- Holds a welding torch by its handle on a robot's bracket, rigidly and always at the same angle.
- Datum: the handle's axis, with x forward from the rear limit of the room and y up.
- Handle: phenolic laminate, 24 mm across, with a flat 11 mm from the axis on the left side, seen from behind, centred at x = 30.
- Bracket: an upright aluminium plate, 12 mm thick as rolled, centred below the handle. Its top edge is at y = -14 from x = 7 to 53. Two 4.5 mm holes at y = -20.5, x = 15 and 41.
- Room along x: 57 mm, between a brass adapter, which carries the welding current and must not be touched, and a shock switch.
- Load: 15 N m about the handle's axis, and knocks.
- Hot, with spatter.
- 400 clamps each year.

The clamp grips a round handle above and a flat plate below, so it is a milled block of 6061-T6, 52 mm long, 36 mm wide and 51 mm high. It stands 4 mm clear of the live adapter and 1 mm clear of the switch.

The 24 mm bore has a 3 mm slit to the top, which two M5 screws close. Against 15 N m the grip must hold 15/0.012 = 1250 N at the handle's surface. A set screw from the side bears on the flat. It gives the torch its angle and backs up the friction.

Below, a slot takes the plate. Rolled 12 mm plate may be up to 0.5 mm over size, and is then 0.35 mm too thick for a fixed slot of 12.15 mm. So each batch of clamps is made for brackets that are cut from one plate. That plate is measured first, and the slot is milled 0.15 mm wider than its thickest spot: 12.15 mm for plate of true size, which the program shows, and up to 12.65 mm. Clamps and brackets of one batch stay together, spares too. The foot beside the slot is 26 mm wide, and two M4 screws draw it onto the plate. The far cheeks are threaded, so no nuts are needed.

Between bore and slot the metal is only 2 mm thick, and the clamp flexes there. The foot screws are tightened first, so that closing the slit does not spread the foot.

CAD program (CadQuery, mm):

```python
"""Torch clamp. The brief's x = 0 is x = 301 here; y is counted from the handle's axis, as in the brief."""

import cadquery as cq

CLEAR = {3: 3.4, 4: 4.5, 5: 5.5, 6: 6.6, 8: 9, 10: 11, 12: 13.5, 14: 15.5, 16: 18}  # ISO 273

CLAMP_X, CLAMP_L, CLAMP_W, CLAMP_LOW, CLAMP_TOP, HANDLE_D = 305, 52, 36, -27, 24, 24
BRACKET_T = 12  # nominal; for each batch, the greatest thickness measured on its plate goes in here
BRACKET_TOP = -14
BRACKET_SLOT = BRACKET_T + 0.15  # milled to suit the batch's plate
CLAMP_SCREWS = [(CLAMP_X + 13, 17), (CLAMP_X + 39, 17)]
CLAMP_FOOT_SCREWS = [(CLAMP_X + 11, -20.5), (CLAMP_X + 37, -20.5)]
CLAMP_SET_TAP = (5, 7)  # bears on the handle's flat, and so sets the torch's angle
CLAMP_SLIT, CLAMP_EDGE, CLAMP_FOOT_W = 3, 2, 26


def bar(y0, y1, width):
    """A bar of the clamp's full length, from y0 to y1, centred on z = 0."""
    return cq.Workplane("XY", origin=(CLAMP_X, y0, 0)).box(
        CLAMP_L, y1 - y0, width, centered=(False, False, True)
    )


def drill(points, d, z0, depth):
    return cq.Workplane("XY", origin=(0, 0, z0)).pushPoints(points).circle(d / 2).extrude(depth)


clamp = (
    bar(BRACKET_TOP, CLAMP_TOP, CLAMP_W)
    .edges("|X and >Y")
    .fillet(CLAMP_EDGE)
    .union(bar(CLAMP_LOW, BRACKET_TOP, CLAMP_FOOT_W))  # the foot is the narrower part
    .cut(cq.Workplane("YZ", origin=(CLAMP_X, 0, 0)).circle(HANDLE_D / 2).extrude(CLAMP_L))
    .cut(bar(0, 30, CLAMP_SLIT))
    .cut(bar(-40, BRACKET_TOP, BRACKET_SLOT))
)

# the far cheeks are tapped through
clamp = (
    clamp.cut(drill(CLAMP_SCREWS, CLEAR[5], 0, CLAMP_W / 2))
    .cut(drill(CLAMP_SCREWS, 5, 0, -CLAMP_W / 2))
    .cut(drill(CLAMP_FOOT_SCREWS, CLEAR[4], 0, CLAMP_FOOT_W / 2))
    .cut(drill(CLAMP_FOOT_SCREWS, 4, 0, -CLAMP_FOOT_W / 2))
    .cut(drill([(CLAMP_X + CLAMP_L / 2, 0)], CLAMP_SET_TAP[0], -CLAMP_W / 2, CLAMP_SET_TAP[1]))
)

result = clamp
```
